- Carries the shoulder of a 20 kg robot arm and turns on its base. Datum: swing axis J1 at the mounting face; x forward, z up.
- J1 reducer below: face z 246, spigot Ø200, 16 M10 on Ø233 from 11.25°.
- Inside: gear Ø182 up to z 304; bearing Ø78 × 10 from z 308; seal Ø65 × 8 from z 320 round a Ø50 cable tube.
- J1 motor, shaft down: (0, 112), face z 369. J2 motor: axis x 170, z 495, face y 18. Each: spigot Ø110, 4 M8 on Ø145.
- J2 reducer, same axis: face y −36, spigot Ø182, case Ø244, 12 M12 on Ø220 from 15°.
- Stop blocks (dowel 10, two M12): z 246 at (136, 0), ±21 in y; y −54 at x/z (199.7, 343.6) and (16, 484.5), ±14 along 30° and 75°. J2's peak torque alone pushes with 17.5 kN, 146 mm from its axis; a full-speed blow adds the moving mass (20 kg up to 1.72 m out, 140°/s), and the block's rubber gives 10 mm.
- Cable bracket: M6 at (±41, 24), z 336; cables leave toward −y.
- Peak torque: J1 2,450, J2 2,550 N m. 600 a year.

Two reducers and two motors must stay square to each other under 2,550 N m, so I put all their seats in one casting. Ductile iron suits the stop blows and the many M10 and M12 threads. It is sand-cast on its side and parted at y −4, so web, shoulder ring and the drum's side draw along y. The drum's top does not: its deck lies 8 mm below the rim, and the J1 motor's column hides the space between itself and the web. A core set on the deck must form both.

The drum's gear room is Ø192, 5 mm clear of the gear, and closes in a 12 mm deck that holds the bearing, with the seal in a collar above it. A column beside it carries the J1 motor. From the drum a web about 43 mm thick rises to the Ø260 shoulder ring, which leaves about 6 mm round the reducer's recess. A 114 mm wide arch through the web lets the cables out toward −y, and a tapering buttress stiffens the motor's side.

Each J2 stop gets its own pad on the ring's face, with M12 threads 24 mm deep. The drive's 17.5 kN is not the whole blow: at 140°/s the 20 kg load, 1.72 m out, brings 177 J, or 17.7 kN on average over the rubber's 10 mm. That makes 35 kN before the arm's own mass is counted, so pads, dowels and threads must be checked for the full blow before the casting is ordered. Motor bores open out at the mouth for an O-ring. Side lugs and an eye serve for lifting.

CAD program (build123d, mm):

```python
"""Turret."""

import math
from collections import namedtuple
from functools import cache
from build123d import *

SHOULDER = (170, 495)  # J2: forward of J1, above the mounting face
RANGE = {"J1": (-155, 155), "J2": (-65, 140), "J3": (-110, 75), "J4": (-180, 180), "J5": (-115, 115), "J6": (-360, 360)}
DRAFT, LEAD_IN = 1.2, 0.5
PITCH = {3: 0.5, 4: 0.7, 5: 0.8, 6: 1, 8: 1.25, 10: 1.5, 12: 1.75, 14: 2, 16: 2}
CENTRE = [(0, 0)]
CORD = 2
SQUEEZED = 0.8
DOWELS = {5: 12, 10: 16}  # diameter and length; half of each stands in either piece
ZERO_SLOT = 6  # a flat gauge lies in the slots on both sides of a joint when its axis stands at zero
Cut = namedtuple("Cut", "kind d axis points start end")
Teeth = namedtuple("Teeth", "module count start end backlash", defaults=[0.1])
Motor = namedtuple("Motor", "flange plate pilot spigot circle screw shaft reach key end_screw stator brake length cap sockets socket", defaults=["side", (16, 12)])


def circle_of(count, diameter, first=0, centre=(0, 0)):
    return [polar(diameter / 2, first + 360 * k / count, centre) for k in range(count)]


def polar(radius, angle, centre=(0, 0)):
    return centre[0] + radius * math.cos(math.radians(angle)), centre[1] + radius * math.sin(math.radians(angle))


def oblong(u0, u1, v0, v1, r):
    """An outline is a band laid anticlockwise round circles (u, v, r); this one is a rectangle with round corners."""
    return [(u0 + r, v0 + r, r), (u1 - r, v0 + r, r), (u1 - r, v1 - r, r), (u0 + r, v1 - r, r)]


def corners(points):
    """The outline of an anticlockwise polygon (u, v, corner radius). Hollow corners get a negative radius."""
    circles = []
    for k, (u, v, r) in enumerate(points):
        here = Vector(u, v)
        a, b = ((Vector(*p[:2]) - here).normalized() for p in (points[k - 1], points[(k + 1) % len(points)]))
        centre = here + (a + b) * (r / abs(a.cross(b).Z))
        circles.append((centre.X, centre.Y, math.copysign(r, -a.cross(b).Z)))
    return circles


def seal_mouth(d, cord=CORD):
    return d + 3 * cord


def sealed_seat(d, axis, points, start, end, cord=CORD):
    """A pilot bore, opened out at its mouth for an O-ring that the flange squeezes."""
    floor = start + math.copysign(SQUEEZED * cord, end - start)
    return Cut("sink", seal_mouth(d, cord), axis, points, start, floor), Cut("seat", d, axis, points, floor, end)


def dowel_holes(d, axis, points, face, way):
    return Cut("ream", d, axis, points, face, face + way * (DOWELS[d] / 2 + 0.5))


def zero_slot(axis, angle, radii, face, depth, centre=(0, 0)):
    return Cut("slot", ZERO_SLOT, axis, [polar(r, angle, centre) for r in radii], face, face + depth)


MAIN_MOTOR = Motor(130, 14, 110, 5, 145, 8, 22, 55, 6, 6, 116, 152, 205, 85, "round")  # J1 and J2
OVERRUN = 3  # degrees from the limit to the pad
PAD = (40, 34, 16)
TURRET_FOOT = 246
DRUM_TOP = 328
DECK = 320
GEAR_ROOF = 308
J1_CASE_SCREWS = circle_of(16, 233, 11.25)
CENTRE_TEETH, J1_PINION_TEETH = Teeth(2, 89, 60, 78), Teeth(2, 23, 0, 20)
J1_MOTOR_AT = (0, CENTRE_TEETH.module * (CENTRE_TEETH.count + J1_PINION_TEETH.count) / 2)
J1_MOTOR_SEAT = 369
GEAR_FLOAT = 0.4  # it slides into the reducer's own bearing; the upper one is pressed onto it, and slides into the turret
TURRET_PARTING, RING_RADIUS, RING_FACE, WEB_FACE = -4, 130, -54, -44
LIFTING_EYE, EYE_AT = [(SHOULDER[0] + u, SHOULDER[1] + v, r) for u, v, r in ((0, 142, 14), (-17, 122, 6), (17, 122, 6))], -37
LUGS, LUG_END = [(-70, 264), (70, 264)], 172
J2_CASE_SEAT = -36
J2_MOTOR_SEAT = 18
J2_ZERO, RING_SCREW = 135, (-20, SHOULDER[1])
J2_STOP_RADIUS, LUG_FLANK = 146, 7  # the arm's lug has radial flanks, this many degrees from its middle
J2_STOP = (-27, 34, PAD[0], 42)
J2_STOP_SCREWS = [(-14, 0), (14, 0)]
J2_PAD_FACES = [(90 - limit - s * (OVERRUN + LUG_FLANK), s) for limit, s in zip(RANGE["J2"][::-1], (1, -1))]
J2_STOPS = [(polar(-J2_STOP[1] - PAD[2], a + 90 * s, polar(J2_STOP_RADIUS, a, SHOULDER)), a + 90 * s) for a, s in J2_PAD_FACES]
J1_STOP_DOWEL = [(136, 0)]
J1_STOP_SCREWS = [(136, -21), (136, 21)]
BRACKET_SEAT = 336
BRACKET_SCREWS = [(-41, 24), (41, 24)]
TURRET_CUTS = [
    Cut("seat", 200, "z", CENTRE, TURRET_FOOT, TURRET_FOOT + 7),
    Cut("seat", 78, "z", CENTRE, GEAR_ROOF, GEAR_ROOF + 10 + GEAR_FLOAT),
    Cut("sink", 72, "z", CENTRE, GEAR_ROOF + 10 + GEAR_FLOAT, DECK),
    Cut("seat", 65, "z", CENTRE, DECK, DECK + 8),
    Cut("sink", 53, "z", CENTRE, DECK + 8, 334),
    Cut("tap", 10, "z", J1_CASE_SCREWS, TURRET_FOOT, TURRET_FOOT + 19),
    Cut("thread", 12, "z", J1_STOP_SCREWS, TURRET_FOOT, 271),
    dowel_holes(10, "z", J1_STOP_DOWEL, TURRET_FOOT, 1),
    zero_slot("z", 180, (153, 134), TURRET_FOOT, 5),
    *sealed_seat(MAIN_MOTOR.pilot, "z", [J1_MOTOR_AT], J1_MOTOR_SEAT, J1_MOTOR_SEAT - 7),
    Cut("tap", 8, "z", circle_of(4, MAIN_MOTOR.circle, 45, J1_MOTOR_AT), J1_MOTOR_SEAT, J1_MOTOR_SEAT - 14),
    Cut("tap", 6, "z", BRACKET_SCREWS, BRACKET_SEAT, BRACKET_SEAT - 14),
    Cut("sink", 246, "y", [SHOULDER], RING_FACE, J2_CASE_SEAT),
    Cut("seat", 182, "y", [SHOULDER], J2_CASE_SEAT, J2_CASE_SEAT + 7),
    Cut("tap", 12, "y", circle_of(12, 220, 15, SHOULDER), J2_CASE_SEAT, J2_CASE_SEAT + 22),
    Cut("tap", 12, "y", [polar(u, way, at) for at, way in J2_STOPS for u, _ in J2_STOP_SCREWS], RING_FACE, RING_FACE + 24),
    dowel_holes(10, "y", [at for at, _ in J2_STOPS], RING_FACE, 1),
    zero_slot("y", J2_ZERO, (135, 121), RING_FACE, 5, SHOULDER),
    Cut("drill", 10, "y", [LIFTING_EYE[0][:2]], EYE_AT - 9, EYE_AT + 9),
    *sealed_seat(MAIN_MOTOR.pilot, "y", [SHOULDER], J2_MOTOR_SEAT, J2_MOTOR_SEAT - 7),
    Cut("tap", 8, "y", circle_of(4, MAIN_MOTOR.circle, 45, SHOULDER), J2_MOTOR_SEAT, J2_MOTOR_SEAT - 14),
    *(Cut("tap", 12, "y", LUGS, s * LUG_END, s * (LUG_END - 22)) for s in (-1, 1))]
J1_GREASE, J2_GREASE = (8, 298), (SHOULDER[0] - 78, SHOULDER[1])
J1_VENT = (-58, -66)
RING_SCREW_CUTS = [Cut("tap", 4, "x", [RING_SCREW], SHOULDER[0] + RING_RADIUS, SHOULDER[0] + RING_RADIUS - 12)]
TURRET_CUTS += [Cut("sink", 16, "y", [J1_GREASE], -129, -125), Cut("tap", 10, "y", [J1_GREASE], -125, -112), Cut("drill", 8.5, "y", [J1_GREASE], -125, -92),
                Cut("thread", 10, "y", [J2_GREASE], 0, -20), Cut("thread", 10, "z", [J1_VENT], DECK, GEAR_ROOF - 1)]
AXES = {"x": (Vector(0, 1, 0), Vector(0, 0, 1), Vector(1, 0, 0)),
        "y": (Vector(1, 0, 0), Vector(0, 0, 1), Vector(0, 1, 0)),
        "z": (Vector(1, 0, 0), Vector(0, 1, 0), Vector(0, 0, 1))}
CUT = Mode.SUBTRACT


def spot(axis, point, w):
    u, v, n = AXES[axis]
    return u * point[0] + v * point[1] + n * w


def seat(axis, point, w, way=1, turn=0):
    """A place on a face that looks along the axis (way 1) or against it (way -1)."""
    return Plane(spot(axis, point, w), x_dir=spot(axis, polar(1, turn), 0), z_dir=AXES[axis][2] * way).location


def rod(axis, d, start, end, at=(0, 0), end_d=None):
    plane = Plane(seat(axis, at, start, math.copysign(1, end - start), -90))
    return Solid.make_cylinder(d / 2, abs(end - start), plane) if end_d is None else Solid.make_cone(d / 2, end_d / 2, abs(end - start), plane)


def arcs(circles, grow=0):
    """For each circle of an outline: where the band meets it, its middle, where it leaves, and the radius."""
    normals = []
    for (u, v, r), (p, q, s) in zip(circles, circles[1:] + circles[:1]):
        normals.append(math.degrees(math.atan2(q - v, p - u) - math.acos((r - s) / math.hypot(p - u, q - v))))
    out = []
    for k, (u, v, r) in enumerate(circles):
        sweep = (normals[k] - normals[k - 1]) % 360 - (360 if r < 0 else 0)
        out.append((*(polar(r + grow, normals[k - 1] + f * sweep, (u, v)) for f in (0, 0.5, 1)), r + grow))
    return out


def band(axis, circles, w, grow=0):
    bends, edges = arcs(circles, grow), []
    for (a, m, b, _), following in zip(bends, bends[1:] + bends[:1]):
        edges += [Edge.make_three_point_arc(*(spot(axis, p, w) for p in (a, m, b))), Edge.make_line(spot(axis, b, w), spot(axis, following[0], w))]
    return Wire(edges)


def slab(axis, circles, start, end, draft=0, edge=0, grow=0):
    """An outline drawn from start to end, narrowing by the draft, with the edge at its end rounded."""
    if draft:
        solid = Solid.make_loft([band(axis, circles, start, grow), band(axis, circles, end, grow - abs(end - start) * math.tan(math.radians(draft)))], True)
    else:
        solid = Solid.extrude(Face(band(axis, circles, start, grow)), AXES[axis][2] * (end - start))
    return solid.fillet(edge, [e for e in solid.edges() if abs(e.center().dot(AXES[axis][2]) - end) < 1e-4]) if edge else solid


def pillow(axis, circles, start, parting, end, draft=DRAFT, edge=0):
    """A slab with draft both ways from a parting."""
    return slab(axis, circles, parting, start, draft, edge) + slab(axis, circles, parting, end, draft, edge)


def spun(axis, profile, at=(0, 0)):
    """A profile of (radius, place along the axis, blend radius if any), revolved."""
    place = lambda p: spot(axis, (at[0], at[1] - p[0]), p[1])
    face = Face(Wire.make_polygon([place(p) for p in profile]))
    for p in profile:
        if len(p) > 2:
            face = face.fillet_2d(p[2], [face.vertices().sort_by_distance(place(p))[0]])
    return Solid.revolve(face, 360, Axis(spot(axis, at, 0), AXES[axis][2]))


def pilot_drill(cut):
    """Diameter of the drill before a tap or reamer, and how far its full diameter goes past the end."""
    return (cut.d - 0.2, 1.5) if cut.kind == "ream" else (round(cut.d - PITCH[cut.d] + 0.001, 1), 2.5 * PITCH[cut.d])


def holes(cuts):
    solids = []
    for cut in cuts:
        way, r = math.copysign(1, cut.end - cut.start), cut.d / 2
        if cut.kind == "slot":
            solids.append(slab(cut.axis, [(*p, r) for p in cut.points], cut.start, cut.end))
            continue
        profile = [(r + LEAD_IN, cut.start), (r, cut.start + way * LEAD_IN)] if cut.kind == "seat" else [(r, cut.start)]
        profile, tip = [(0, cut.start), *profile, (r, cut.end)], cut.end
        if cut.kind in ("tap", "ream"):
            d, more = pilot_drill(cut)
            profile += [(d / 2, cut.end), (d / 2, cut.end + way * more)]
            tip += way * (more + d / 2 * math.tan(math.radians(20)))
        elif cut.kind == "duct":
            tip += way * r * math.tan(math.radians(20))
        solids += [spun(cut.axis, profile + [(0, tip)], p) for p in cut.points]
    return solids


@cache
def turret_skin(stock=0):
    x, z = SHOULDER
    drum = spun("z", [(0, TURRET_FOOT - stock), (148, TURRET_FOOT - stock), (148, 260, 4), (135, 261, 2), (134, 269, 3), (127, 270, 2), (127, DRUM_TOP, 6),
                      (113, DRUM_TOP, 3), (108, DECK, 3), (47, DECK, 3), (45, 333, 3), (0, 333)])
    ring = spun("y", [(0, RING_FACE - stock), (RING_RADIUS - 1, RING_FACE - stock), (RING_RADIUS, 0, 4), (0, 0)], SHOULDER)
    web = corners([(-112, 300, 8), (100, 274, 8), (232, 386, 30), (200, 560, 30), (62, 566, 30), (-104, 362, 40)])
    arch = corners([(-57, 310, 4), (57, 310, 4), (57, 400, 22), (-12, 400, 22), (-57, 348, 14)])
    buttress = [band("y", [(116, 296, r), (*polar(reach, 40, (116, 296)), r)], y) for y, reach, r in ((-6, 176, 11), (24, 173, 10.4), (48, 158, 9.8), (62, 122, 9.4), (66, 60, 9))]
    with BuildPart() as part:
        add(slab("y", web, TURRET_PARTING, WEB_FACE, DRAFT, 5) + slab("y", web, TURRET_PARTING, -1, 30))
        add(slab("y", arch, -60, 10), mode=CUT)
        add([drum, ring])
        add(Solid.make_loft(buttress))
        for u, v in LUGS:  # transport lugs
            add(pillow("y", oblong(u - 16, u + 16, v - 16, v + 16, 9), -LUG_END - stock, TURRET_PARTING, LUG_END + stock, 1))
        add(pillow("y", LIFTING_EYE, EYE_AT - 8, EYE_AT, EYE_AT + 8, 2, 3))
        for (at, _), (a, _) in zip(J2_STOPS, J2_PAD_FACES):
            pad = [(*polar(s * 15, a + 90, polar(r, a, at)), 13) for r, s in ((-32, -1), (3, -1), (3, 1), (-32, 1))]
            add(slab("y", pad, TURRET_PARTING, RING_FACE - stock, DRAFT))
        add(slab("y", oblong(x - 68, x + 68, z - 68, z + 68, 14), -2, J2_MOTOR_SEAT + stock, 2))
        add(spun("z", [(0, 256), (39, 256), (39, 332, 12), (62, 350), (0, 350)], J1_MOTOR_AT))
        add(slab("z", oblong(-67, 67, J1_MOTOR_AT[1] - 67, J1_MOTOR_AT[1] + 67, 14), J1_MOTOR_SEAT + stock, 347, 0, 4))
        add([rod("z", 18, DECK - 2, BRACKET_SEAT + stock, p) for p in BRACKET_SCREWS])
    return part.part


@cache
def turret_rooms(stock=0):
    gears = spun("z", [(0, 220), (96, 220), (96, GEAR_ROOF, 3), (22, GEAR_ROOF), (22, 345), (0, 345)])
    pinion = spun("z", [(0, 281), (29, 281, 3), (29, 345), (48, J1_MOTOR_SEAT - 9), (52, J1_MOTOR_SEAT - 9), (52, 385), (0, 385)], J1_MOTOR_AT)
    shoulder = spun("y", [(0, -85), (119.5, -85), (121, J2_CASE_SEAT - 2), (88, J2_CASE_SEAT - 2), (87, -18, 3), (52, -18), (50, 45), (0, 45)], SHOULDER)
    return [gears + pinion, shoulder]


with BuildPart() as part:
    add(turret_skin())
    add(turret_rooms(), mode=CUT)
    add(holes(TURRET_CUTS + RING_SCREW_CUTS), mode=CUT)

result = part.part
```
